- Closes a cleaning robot's underside and carries its battery. Datum: floor, mid-body; x forward, y left, z up.
- Chassis: flat at z 20, with 2.5 mm pilot holes at (−56, ±145), (−33, ±91.5), (76, ±80), (121, ±28). Below that face reach 6.2 mm bosses, to z 14.5, at (−10, ±100), (−54, ±124), (71, ±124), and forks for the roller frame's stubs, to z 13.6, at x −32 to −22, y ±62 to 67.
- Battery: 38 x 135, 400 g, centred at x 92.2, underside at z 13.4.
- Roller frame: shut in its 6 mm pivot stubs (x −27, y ±60 to 66, z 16.5), and stop its feet (x 66.3 to 68.3, y ±14 to 22) at z 13.4.
- Leave free: roller guard, x −19.3 to 65.4, y ±95.3; wheels, x −45 to 26 as they drop, y ±108 to 128; wheel arms, x −34 to 54, y ±129 to 149; 40 mm caster fork at x 138.5; side brush with falling arms at (100, −112); 134 mm mop pads at (−109, ±67.5); charging plates, 20 x 16, at (128, ±42), on chassis pedestals 16.6 wide; floor sensors, 7 x 16 at (146, ±56) and (14, ±159), 14 round at (106, 88); bumper strip, outside a radius of 164.5 about the datum, which a knock moves back by 4.
- Slides over 20 mm sills, which meet its edge at z 18 once the bumper's ramp has lifted the nose by 2; nothing below z 5.
- 300,000 a year.

The cover has to hold a battery, trap a moving frame and slide over sills, with a dozen openings in it. One PC-ABS moulding does all this: it is tough, and the mould halves shut off against each other in every opening.

It is a shallow dish with a 2.4 mm skin. The belly lies at z 11, so its inside is at 13.4, just where battery, pivot stubs and feet need it. The edge slopes up to z 18 to ride onto a sill. Round the caster a collar goes down to z 6.5 and lifts the nose further. The caster's well is open at the front, since its bore nearly reaches the rim there and would leave no wall.

A fence, 1.5 thick at its foot, keeps the battery in place, with 0.5 to 0.7 of play on each side. Eight bosses seat the screw heads at z 18, clear of the floor. The edge runs 3 mm outside each pad.

The wheel openings reach back to x −46. As a wheel drops, its tyre would pass an edge at x −45 with only 0.2 to spare, and would rub if tyre or moulding were a little off size. The edge at x −46 leaves 1.2.

The chassis bosses at (71, ±124) need room as well. They end at z 14.5 where the skin starts to curve up to the edge, and its plain inside would be at 14.45 under their outer rims. With only 0.05 to spare, a moulding a little off size would be held off the chassis there. So a flat 8 across is sunk into the skin to z 14 under each, which gives 0.5 of room and leaves 1.8 of skin.

The part in FreeCAD (millimetres):

```python
"""Bottom cover."""

from math import cos, radians, sin, tan
import FreeCAD as App
import Part
from FreeCAD import Vector

WALL = 2
SKIN = 2.4
DRAFT = 1
CLEAR = 3.2
SIDES = (1, -1)  # left, right


def both(*points):
    """Each point on the left side and on the right."""
    return [(x, s * y) for x, y in points for s in SIDES]


def polar(r, angle, about=(0, 0)):
    return about[0] + r * cos(radians(angle)), about[1] + r * sin(radians(angle))


Z_BELLY = 11
Z_SKIRT = 20
BELLY_SCREWS = both((-56, 145), (-33, 91.5), (76, 80), (121, 28))
BELLY_X, R_BELLY, R_FLAT = -3, 163, 146
CLIFFS = [(*polar(r, s * a), s * a) for r, a in ((156.5, 21), (159.3, 85)) for s in SIDES]
PLATES = both((128, 42))
PLATE_L = 20
PLATE_W = 16
CARPET_AT, SWELL_AT = (106, 88), (85, -64)
CASTER_X = 138.5
COLLAR_Z = 6.5
PAD_X = -109
PAD_Y = 67.5
PAD_D = 134
BAY_X = 66
BRUSH_AT = (100, -112)
BATTERY_X = 92.2


def poly(*points):
    """An outline through (x, y) or (x, y, corner radius)."""
    corners = []
    for i, p in enumerate(points):
        at = Vector(p[0], p[1], 0)
        if len(p) == 3:
            before, after = points[i - 1], points[(i + 1) % len(points)]
            back = (Vector(before[0], before[1], 0) - at).normalize()
            ahead = (Vector(after[0], after[1], 0) - at).normalize()
            half = back.getAngle(ahead) / 2
            reach = p[2] / tan(half)
            middle = at + (back + ahead).normalize() * (p[2] / sin(half) - p[2])
            corners.append((at + back * reach, middle, at + ahead * reach))
        else:
            corners.append((at,))
    edges = []
    for corner, following in zip(corners, corners[1:] + corners[:1]):
        if len(corner) == 3:
            edges.append(Part.Arc(*corner).toShape())
        edges.append(Part.LineSegment(corner[-1], following[0]).toShape())
    return Part.Wire(edges)


def rect(x0, x1, y0, y1, r=0):
    points = [(x0, y0), (x1, y0), (x1, y1), (x0, y1)]
    return poly(*[(x, y, r) if r else (x, y) for x, y in points])


def prism(outline, z0, z1):
    """The outline extruded from z0 to z1."""
    return Part.Face(outline.translated(Vector(0, 0, z0))).extrude(Vector(0, 0, z1 - z0))


def block(x0, x1, y0, y1, z0, z1, r=0, draft=DRAFT):
    """A rectangle extruded from z0, where it has its size, to z1, narrowing by the draft."""
    n = abs(z1 - z0) * tan(radians(draft))
    start = rect(x0, x1, y0, y1, r).translated(Vector(0, 0, z0))
    end = rect(x0 + n, x1 - n, y0 + n, y1 - n, r - n if r else 0).translated(Vector(0, 0, z1))
    return Part.makeLoft([start, end], True, True)


def cones(d, points, z0, z1, draft=DRAFT):
    """Discs extruded from z0, where they have their size, to z1, narrowing by the draft."""
    height = abs(z1 - z0)
    way = Vector(0, 0, 1 if z1 > z0 else -1)
    return [Part.makeCone(d / 2, d / 2 - height * tan(radians(draft)), height, Vector(x, y, z0), way) for x, y in points]


def cylinders(d, points, z0, z1):
    return [Part.makeCylinder(d / 2, z1 - z0, Vector(x, y, z0)) for x, y in points]


def revolved(*profile, at=(0, 0)):
    """An outline of (radius, z) turned about Z."""
    outline = poly(*profile)
    outline.rotate(Vector(0, 0, 0), Vector(1, 0, 0), 90)
    solid = Part.Face(outline).revolve(Vector(0, 0, 0), Vector(0, 0, 1), 360)
    return solid.translated(Vector(at[0], at[1], 0))


def cliff_plan(grow):
    plans = []
    for x, y, a in CLIFFS:
        plan = rect(-3.5 - grow, 3.5 + grow, -8 - grow, 8 + grow, 2 + grow)
        plan.rotate(Vector(0, 0, 0), Vector(0, 0, 1), a)
        plans.append(plan.translated(Vector(x, y, 0)))
    return plans


def plate_plan(long, wide):
    """Round each charging plate, so much longer and wider to each side."""
    return [rect(x - PLATE_L / 2 - long, x + PLATE_L / 2 + long, y - PLATE_W / 2 - wide, y + PLATE_W / 2 + wide, 1) for x, y in PLATES]


def belly_block(inset):
    """The bottom cover keeps clear of the pads."""
    solid = block(-76 + inset, 200, -200, 200, Z_SKIRT, 5)
    solid = solid.fuse(block(-98 + inset, 0, 100, 200, Z_SKIRT, 5))
    solid = solid.fuse(block(-98 + inset, 0, -200, -100, Z_SKIRT, 5))
    for pad in cones(PAD_D + 6 + 2 * inset, both((PAD_X, PAD_Y)), Z_SKIRT, 5, -DRAFT):
        solid = solid.cut(pad)
    return solid.removeSplitter()


def belly_dish(inset):
    """The collar round the caster lifts the nose until a sill meets the caster's wheel well under its axle."""
    z, low = Z_BELLY + inset, COLLAR_Z + inset
    dish = revolved((0, z), (R_FLAT - inset / 5, z, 30), (R_BELLY - inset, 18 + inset * 0.65), (R_BELLY - inset, Z_SKIRT), (0, Z_SKIRT), at=(BELLY_X, 0))
    collar = revolved((0, low), (24 - inset / 4, low, 4), (33 - inset / 4, z + 1), (33 - inset / 4, 19), (0, 19), at=(CASTER_X, 0))
    limit = revolved((0, inset), (132 - inset / 2, inset), (R_BELLY - 2 - inset / 2, 17.8 + inset * 0.9), (0, 17.8 + inset * 0.9), at=(BELLY_X, 0))
    return dish.fuse(collar.common(limit)).removeSplitter()


cover = belly_dish(0).common(belly_block(0))
cover = cover.cut(belly_dish(SKIN).common(belly_block(SKIN)))
swell = revolved((0, Z_BELLY - 1.2), (7, Z_BELLY - 1.2, 20), (18, Z_BELLY), (18, Z_BELLY + 1), (0, Z_BELLY + 1), at=SWELL_AT)  # a low swell beside the side brush
cover = cover.fuse(swell).removeSplitter()

inner = belly_dish(1)
fence = block(BATTERY_X - 21.1, BATTERY_X + 21.1, -69.7, 69.7, COLLAR_Z + 1, Z_SKIRT - 0.3, 3)  # round the battery
fence = fence.cut(block(BATTERY_X - 19.4, BATTERY_X + 19.4, -68, 68, COLLAR_Z + 1, Z_SKIRT - 0.3, 1.5, -DRAFT))
cover = cover.fuse(fence.common(inner)).removeSplitter()
bosses = cones(10.7, BELLY_SCREWS, 6, Z_SKIRT) + cones(45.8, [(CASTER_X, 0)], 6, Z_SKIRT)
cover = cover.multiFuse([boss.common(inner) for boss in bosses]).removeSplitter()

pockets = cones(7.1, BELLY_SCREWS, 6, Z_SKIRT - WALL)
pockets += cylinders(CLEAR, BELLY_SCREWS, Z_SKIRT - WALL, Z_SKIRT)
pockets += cones(8, both((71, 124)), Z_SKIRT, 14)  # flats under two chassis bosses, where the skin curves up to the edge
pockets += cones(42.3, [(CASTER_X, 0)], 6, Z_SKIRT)
pockets.append(block(CASTER_X, 170, -6, 6, 6, Z_SKIRT))  # open at the front, where no wall would be left
wheels = [poly((-46, s * 106.5), (64, s * 106.5), (64, s * 143), (50, s * 152), (-38, s * 152), (-38, s * 130), (-46, s * 130)) for s in SIDES]  # the tyres clear the rear edge by 1.2 as they drop
pockets += [prism(plan, 9, Z_SKIRT) for plan in [rect(-20, BAY_X, -96, 96, 6)] + wheels + plate_plan(0.3, 0.55) + cliff_plan(0.5)]
pockets += cylinders(14.6, [CARPET_AT], 9, Z_SKIRT) + cylinders(44, [BRUSH_AT], 9, Z_SKIRT)
for pocket in pockets:
    cover = cover.cut(pocket)

result = cover.removeSplitter()
Part.show(result)
```
